To let a syringe pump's pusher slide by hand, its nut must lift off the lead screw; in mesh it carries 215 N along the screw. The screw is stainless, 1/4-20 UNC, greased and horizontal. Heights are in mm from its axis: the nut moves in a vertical reamed bore, 10 across and closed at 17, centred over the screw. A 4 mm thick wedge crosses the bore at right angles to the screw and holds the nut down with a face sloping at 18°, which passes the bore's centre line at 7. When withdrawn, the wedge lifts the nut up to 1.46 by a 3 x 8 mm slotted spring pin, which lies parallel to the screw at 11.5 and runs in a slot in the wedge. The pump is made 3,000 times a year.

This nut has to guide itself in a round bore, mesh with the screw from above and take a wedge and a pin. I make it a round slide of 9.97 mm, 0.03 mm under the bore, in C360 brass, which runs well on a stainless screw and cuts cleanly.

The thread wraps less than half the screw, ending 1.5 mm above the axis, so the nut lifts straight off. About seven turns bear, each with some 3.6 mm²: 215 / (7 x 3.6) = 8.5 N/mm².

A slot 4.2 mm wide makes the top a fork round the wedge. Its floor slopes at 18° to match and leaves 3.4 mm of brass over the thread. The pin is held in both prongs. With its top at 14.5 mm the nut rises to 16 mm, 1 mm short of the bore's end.

It is turned, cross-drilled and threaded as a whole nut, because a thread can't be turned well in half a hole. Then the fork is milled and the upper half parted off.

The part in build123d (millimetres):

```python
"""Half nut. A round slide that sits on the screw, which runs along x. The wedge bears on the sloping floor of its fork."""

import math
from build123d import *

SCREW_D = 6.35
LEAD = 1.27
FLANK = 30
BUSH_FLANGE = 2
BEARING_T = 4
HOLDER_X = -55
RIB_X, RIB_T = -14.25, 4.5  # the rib in the pump that locates the screw endways; here it only helps to set NUT_PHASE, so that the drawn threads mesh
BUSH_SEAT = RIB_T / 2 + 0.05
SHOULDER_X, PULLEY_X = (HOLDER_X + RIB_X + side * (BUSH_SEAT + BUSH_FLANGE + BEARING_T) for side in (1, -1))
PUSHER_X = 23
NUT_X = 13
NUT_BORE = 10
NUT_PLAY = 0.03
NUT_CUT = 1.5
NUT_TOP = 14.5
WEDGE = 18
WEDGE_T = 4
WEDGE_PLAY = 0.2
RAMP_Z = 7
PIN_D = 3
PIN_Z = 11.5
NUT_MINOR, NUT_MAJOR, NUT_ROOT_W = 5.1, 6.5, 0.1  # 1/4-20 UNC
NUT_PHASE = (SHOULDER_X - PUSHER_X - NUT_X + LEAD / 2) % LEAD
CHAMFER = 0.4
UP = (Align.CENTER, Align.CENTER, Align.MIN)
TO_X = Rot(0, 90, 0)
RAMP = Pos(0, 0, RAMP_Z) * Rot(-WEDGE, 0, 0)


def tan(degrees):
    return math.tan(math.radians(degrees))


def thread_groove(root, crest, root_w):
    """One turn of the lead thread's groove, between two radii."""
    mouth = root_w / 2 + abs(crest - root) * tan(FLANK)
    with BuildPart() as groove:
        with BuildSketch(Plane.XZ):
            Polygon((root, -root_w / 2), (crest, -mouth), (crest, mouth), (root, root_w / 2), align=None)
        sweep(path=Edge.make_helix(LEAD, LEAD, SCREW_D / 2), is_frenet=True)
    return groove.part


with BuildPart() as nut:
    with Locations((0, 0, NUT_CUT)):
        Cylinder((NUT_BORE - NUT_PLAY) / 2, NUT_TOP - NUT_CUT, align=UP)
    chamfer(nut.edges().group_by(Axis.Z)[-1], CHAMFER)
    with Locations(RAMP):
        Box(WEDGE_T + WEDGE_PLAY, 3 * NUT_BORE, NUT_TOP, align=UP, mode=Mode.SUBTRACT)
    with BuildSketch(Plane.YZ):
        Circle(NUT_MINOR / 2)
        with Locations((0, PIN_Z)):
            Circle(PIN_D / 2)
    extrude(amount=NUT_BORE, both=True, mode=Mode.SUBTRACT)
    with Locations(*[Pos(NUT_PHASE + k * LEAD, 0, 0) * TO_X for k in range(-6, 4)]):
        add(thread_groove(NUT_MAJOR / 2, NUT_MINOR / 2 - 0.05, NUT_ROOT_W), mode=Mode.SUBTRACT)

result = nut.part
```
